Plasma dripping from a pipetting lane must be caught above live circuit boards. The catcher slides in through the instrument's left wall and is pulled out by hand for emptying and disinfecting. Sizes are in mm inward from that wall's outer face.
- Drips arrive through a throat 14 wide, from 10 to 177.5.
- The guide channel is 20.8 wide and 10.4 high inside, and ends at 183. A foam pad presses on one side.
- The wall's opening is 22 wide and 12 high, and its outer face is the stop.
- Outside, a cover's lower edge passes 11.5 above the channel's floor, and nothing may stand out more than 19.
- Capacity: at least 20 ml.
- No tools and no loose fasteners.
- Wiped with disinfectant; 150 a year.

A long tub with a stop plate and a finger grip is awkward to fold or mill in one piece, so it is printed in PA12 powder. Sintered nylon is slightly porous, which won't do for plasma, so the piece is smoothed and sealed with paint.

The tub is 182 mm long, 20 wide and 10 high, and slides with 0.4 mm at each side. Its hollow, 176 x 17 x 8.5 mm, holds about 25 ml and reaches past both ends of the throat. Radii of 2 mm along the floor leave no sharp corner to clean, and the inner end is chamfered to find the channel.

A 28 mm wide plate meets the wall at both sides of the opening and below it, which stops the gutter in place. In front is a grip that a finger hooks into from below. It stands 14 mm out and no higher than the tub, so it passes under the cover.

CAD program (build123d, mm):

```python
"""Feed gutter. The wall's outer face is at x = -256 and inward is +x; z = 0 is the channel's floor."""

from build123d import *

BASE_X = 256
GUTTER_END = -74
GUTTER_W = 20
GUTTER_H = 10
GUTTER_WALL = 1.5
GUTTER_FRONT = (2.5, 28, 13)
GUTTER_GRIP = 14


def block(x0, x1, y0, y1, z0, z1, mode=Mode.ADD):
    with Locations((x0, y0, z0)):
        Box(x1 - x0, y1 - y0, z1 - z0, align=Align.MIN, mode=mode)


def window(plane, size, radius, depth):
    """A rounded opening cut from a plane down its -z."""
    with BuildSketch(plane) as shape:
        RectangleRounded(size[0], size[1], radius)
    extrude(shape.sketch, amount=-depth, mode=Mode.SUBTRACT)


half, (thick, wide, high), grip = GUTTER_W / 2, GUTTER_FRONT, -BASE_X - GUTTER_GRIP
with BuildPart() as gutter:
    block(-BASE_X, GUTTER_END, -half, half, 0, GUTTER_H)
    chamfer(gutter.edges().group_by(Axis.X)[-1], 2)
    window(Plane(((GUTTER_END - BASE_X) / 2, 0, GUTTER_H)), (GUTTER_END + BASE_X - 4 * GUTTER_WALL, GUTTER_W - 2 * GUTTER_WALL), 4, GUTTER_H - GUTTER_WALL)
    fillet([e for e in gutter.edges() if abs(e.center().Z - GUTTER_WALL) < 0.01], 2)
    block(-BASE_X - thick, -BASE_X, -wide / 2, wide / 2, GUTTER_H - high, GUTTER_H)
    block(grip, -BASE_X - thick, -half, half, 2, GUTTER_H)
    block(grip + 2, -BASE_X - thick, -half, half, 2, GUTTER_H - 2, Mode.SUBTRACT)  # a finger hooks in from below

result = gutter.part
```
